We need the bar that the user holds to lift and lower a motorcycle on a paddock stand. It spans two upright aluminium plates, each 4 mm thick, with outer faces 90 mm either side of the stand's middle. The plates end in a round eye of 16 mm radius, and their holes will be cut to suit your part.

One hand, often in a glove, pushes down in the middle with up to 915 N, overload included. The same hand pulls up to lower the bike. Nothing may project beyond the plates, where it would catch on clothing. Expect rain and chain cleaner. Yearly need: 2,000.

A round tube of 20 mm suits a gloved hand and leaves almost 6 mm of metal round it in the plates' eyes. It passes through both plates and ends flush with their outer faces, so it is 180 mm long, with 172 mm free between the plates.

The wall is 2 mm. Taken as simply supported, 915 N in the middle of a 176 mm span gives 915 × 176 / 4 = 40 N m. The section modulus is 464 mm³, so the stress is 87 MPa, against about 240 for 6061-T6. The plates are only 4 mm thick and twist easily as the tube bends, so they hold its ends weakly and the real figure is hardly lower.

6061-T6 is a stock tube alloy that welds to the plates. The piece is only sawn and deburred, then coated with the frame. The ends stay open: water runs out, but dirt can get in.

The part in CadQuery (millimetres):

```python
"""Grip."""

import cadquery as cq

GRIP_D = 20
GRIP_WALL = 2
GRIP_L = 180

result = (
    cq.Workplane("XY")
    .circle(GRIP_D / 2)
    .circle(GRIP_D / 2 - GRIP_WALL)
    .extrude(GRIP_L / 2, both=True)
)
```
